The tower of a benchtop microplate robot turns because its motor's pinion walks round a gear fixed in the base. Design that fixed gear. Heights are from its seat, the centre is the tower's axis.
- Pinion: stainless steel, 18 teeth, module 1.5, 20°, on a centre distance of 130.5 mm. Its teeth stand from 0 to 8 mm and are thinned by 0.02 mm.
- Seat: flat out to 226 mm diameter, with eight evenly spaced M4 threads on a 212 mm circle. Inside it a spigot of 195.88 mm diameter rises 7.5 mm.
- The turntable sweeps past at a height of 9 mm.
- Backlash in the mesh: 0.04 mm. The gear must be set true to the bearing, not just to the spigot.
- Load: 25 N by hand at the gripper's middle, 410 mm out.
- Motion: 30 rpm, either way, without limit; greased, 15 to 40 °C.
- 200 a year.

The centre distance fixes the tooth count: 2 × 130.5 / 1.5 = 174, less the pinion's 18, leaves 156. The pitch radius is 117 mm, so the hand load puts 25 × 410 / 117 = 88 N on a tooth. With a form factor of 0.46 that bends it at 88 / (8 × 1.5 × 0.46) = 16 MPa, which 6061-T6 carries easily. Wear is the greater risk, so the gear is hard-anodised, 25 µm thick, against the stainless pinion.

The blank is milled and the teeth are hobbed straight through the 8 mm face, as wide as the pinion's. The model gives the sizes after anodising: the teeth are then thinned by 0.02 mm, half of the backlash, and the pinion's give the other half. The coat grows outward by half its thickness, which thickens a tooth by 2 × 0.0125 / cos 20° = 0.027 mm along the pitch circle, so the teeth are hobbed 0.047 mm thin.

The 196 mm bore has 0.12 mm of play on the spigot and the screw holes are 4.5 mm, so the gear can be clocked true before it is tightened. The turntable passes 1 mm above the gear. M4 cap heads would hit it, so they sink into counterbores 4.2 mm deep.

The model, in build123d:

```python
"""Ring gear."""

import math
from build123d import *

GEAR_M = 1.5
GEAR_TEETH = 156
GEAR_H = 8
GEAR_BORE = 196
GEAR_CIRCLE = 106
GEAR_SINK = 4.2
RACK_M = 0.8
JAW_M = 0.5
THINNED = {GEAR_M: 0.02, RACK_M: 0.01, JAW_M: 0.04}  # of each module's teeth, for backlash
CUT = Mode.SUBTRACT
DOWN = (Align.CENTER, Align.CENTER, Align.MAX)
WAYS = {"+X": (0, 90, 0), "-X": (0, -90, 0), "+Y": (-90, 0, 0), "-Y": (90, 0, 0), "+Z": (0, 0, 0), "-Z": (180, 0, 0)}


def facing(way, level, points):
    """Places on a face that looks that way; points give the other two coordinates."""
    k = "XYZ".index(way[1])
    return [Location((*p[:k], level, *p[k:]), WAYS[way]) for p in points]


def polar(r, angle):
    return r * math.cos(math.radians(angle)), r * math.sin(math.radians(angle))


def ring(r, count, start=0):
    return [polar(r, start + 360 * k / count) for k in range(count)]


def disc(d, zs, mode=Mode.ADD, at=(0, 0)):
    with Locations((*at, sum(zs) / 2)):
        Cylinder(d / 2, abs(zs[1] - zs[0]), mode=mode)


def holes(places, d, depth, bore=None, sink=0):
    """Holes into the face at places; bore: a counterbore's diameter and depth; sink: a countersink's diameter."""
    with Locations(*places):
        Cylinder(d / 2, depth, align=DOWN, mode=CUT)
        if bore:
            Cylinder(bore[0] / 2, bore[1], align=DOWN, mode=CUT)
        if sink:
            Cone(0, sink / 2, sink / 2, align=DOWN, mode=CUT)


def gear_outline(module, teeth):
    """Involute teeth of 20 degrees, the first on +x."""
    pitch = module * teeth / 2
    base, root, tip = pitch * math.cos(math.radians(20)), pitch - 1.25 * module, pitch + module
    involute = lambda r: math.tan(math.acos(min(base / r, 1))) - math.acos(min(base / r, 1))
    flank = lambda r, side: polar(r, side * math.degrees((math.pi / 2 - THINNED[module] / module) / teeth + involute(pitch) - involute(r)))
    start = max(base, root - 0.1)
    with BuildSketch() as tooth:
        with BuildLine():
            for side in (-1, 1):
                ThreePointArc(flank(start, side), flank((start + tip) / 2, side), flank(tip, side))
            ThreePointArc(flank(tip, -1), (tip, 0), flank(tip, 1))
            Polyline(flank(start, -1), flank(root - 0.2, -1) if start == base else (root - 0.2, 0), *[flank(root - 0.2, 1)] * (start == base), flank(start, 1))
        make_face()
    with BuildSketch() as outline:
        Circle(root)
        with PolarLocations(0, teeth):
            add(tooth.sketch)
    return outline.sketch


GEAR_BOLTS = ring(GEAR_CIRCLE, 8, 22.5)
rim = gear_outline(GEAR_M, GEAR_TEETH)

with BuildPart() as gear:
    extrude(rim, GEAR_H)
    disc(GEAR_BORE, (0, GEAR_H), CUT)
    holes(facing("+Z", GEAR_H, GEAR_BOLTS), 4.5, GEAR_H, (7.5, GEAR_SINK))

result = gear.part
```
